Last gear before a servo's output. Datum: its underside and its own axis; mm.
- Runs greased on a hardened 1.2 pin, at up to 182 rpm. It rests on a small pinion at height 0; a fixed boss sits at 6.3.
- Input, on one side at 6.3 centres, height 3.7 to 6.15: nylon pinion, 7 teeth, module 0.4, pressure angle 20°, thickness 0.97, tip 4.15, root 2.41. Ratio 24:7.
- Output, on the other side at 7.9 centres, height -0.8 to 3.7: nylon gear, 22 teeth, module 0.5, 20°, thickness 0.91, tip 11.9, root 10.0. Ratio 22:9.
- Above that gear, its shaft is 5.4 across.
- Torque at stall: 0.179 N m in, 0.40 N m at the output gear.
- Make 100,000 a year.

The output tooth load is 0.40 N m / 5.17 mm = 77 N. Steel lets these teeth be thin, 0.75 mm on the pinion and 0.335 mm on the wheel, so the nylon gears can have thick ones.

The pinion has 9 teeth and is 3.95 mm long; the 24-tooth wheel sits directly on it and is 2.1 mm thick. A hob could not cut the pinion right up to the wheel. Metal injection moulding can, and it forms the bore too, which is then sized to 1.22 mm for 0.02 mm of play.

The wheel passes the output's shaft by 7.9 - 5.025 - 2.7 = 0.175 mm.

A ring-shaped recess, 1 mm deep between 3.0 and 6.4 mm diameter, takes metal out of the thick centre above the pinion. It also hides the three gates. The hub rises 0.1 mm above the wheel, so only the hub can rub on the boss above.

The part in CadQuery (millimetres):

```python
"""Third gear."""

import cadquery as cq
from math import acos, atan2, cos, hypot, pi, radians, sin, sqrt, tan

RUNNING = 0.02
END_PLAY, PASSING = 0.15, 0.1  # along a gear's axis; left beside a gear that has floated up
GAP = END_PLAY + PASSING
ROOT_R = 0.25
SMALL_LEAD_IN = 0.15
DECK_Z, DECK_T = 15.0, 0.8
DECK_TOP = DECK_Z + DECK_T
THRUST_H = 0.15
SOCKET_Z = 24.65  # underside of the fixed boss above the gear; like DECK_Z, it counts from the bottom of the servo's case
# module, count, angle, thickness, tip, root
THIRD_WHEEL = (0.4, 24, 20, 0.335, 10.05, 8.31)
THIRD_PINION = (0.5, 9, 20, 0.75, 5.64, 3.58)
PIN_D = 1.2
GEAR_BORE = PIN_D + RUNNING
FIRST_Z, FIRST_FACE = DECK_TOP + THRUST_H, 0.8
SECOND_Z, SECOND_FACE = FIRST_Z + FIRST_FACE + GAP, 1.1
THIRD_Z, THIRD_PINION_H, THIRD_FACE = SECOND_Z + SECOND_FACE + GAP, 3.95, 2.1
THIRD_HUB_D, THIRD_RIM_D, THIRD_RECESS = 3.0, 6.4, 1.0
GEAR_TOP = SOCKET_Z - END_PLAY


def level(z):
    return cq.Workplane("XY", origin=(0, 0, z))


def polar(r, angle):
    return r * cos(angle), r * sin(angle)


def teeth(gear, z, tooth_at=None, gap_at=None):
    """An involute spur gear's outline at height z, with fully rounded roots and a tooth or a gap at the given angle."""
    module, count, angle, thickness, tip_d, root_d = gear
    pressure, pitch, reference = radians(angle), 2 * pi / count, module * count
    base, tip, root = reference / 2 * cos(pressure), tip_d / 2, root_d / 2
    involute = lambda a: tan(a) - a
    roll = lambda r: sqrt(max(r ** 2 - base ** 2, 0))
    half = lambda r: thickness / reference + involute(pressure) - involute(atan2(roll(r), base))
    # the root's round touches both flanks
    gap, centre = pitch / 2 - half(base), tip
    for _ in range(60):
        centre = root + (centre * sin(gap) if centre * cos(gap) < base else base * (gap + involute(acos(base / centre))))
    foot = hypot(base, max(roll(centre) - (centre - root), 0))
    radii = [hypot(base, roll(foot) + (roll(tip) - roll(foot)) * f) for f in (0, 0.25, 0.45, 0.65, 0.85, 1)]
    first = radians(tooth_at) if gap_at is None else radians(gap_at) + pitch / 2
    outline = level(z).moveTo(*polar(foot, first - half(foot)))
    for k in range(count):
        a = first + k * pitch
        outline = (
            outline
            .spline([polar(r, a - half(r)) for r in radii[1:]], includeCurrent=True)
            .threePointArc(polar(tip, a), polar(tip, a + half(tip)))
            .spline([polar(r, a + half(r)) for r in radii[-2::-1]], includeCurrent=True)
            .threePointArc(polar(root, a + pitch / 2), polar(foot, a + pitch - half(foot)))
        )
    return outline.close()


wheel_top, height = THIRD_PINION_H + THIRD_FACE, GEAR_TOP - THIRD_Z
floor = wheel_top - THIRD_RECESS

pinion = teeth(THIRD_PINION, 0, tooth_at=0).extrude(THIRD_PINION_H)
wheel = teeth(THIRD_WHEEL, THIRD_PINION_H, gap_at=180).extrude(THIRD_FACE)
recess = level(floor).circle(THIRD_RIM_D / 2).extrude(THIRD_RECESS)
hub = level(floor).circle(THIRD_HUB_D / 2).extrude(height - floor)
bore = level(0).circle(GEAR_BORE / 2).extrude(height)

gear = (
    pinion.union(wheel)
    .cut(recess)
    .union(hub)
    .edges("%CIRCLE")
    .filter(lambda e: abs(e.Center().z - floor) < 0.01)
    .fillet(ROOT_R)
    .cut(bore)
)
gear = (
    gear.faces("<Z")
    .edges(cq.selectors.NearestToPointSelector((0, 0, 0)))
    .chamfer(SMALL_LEAD_IN)
)

result = gear
```
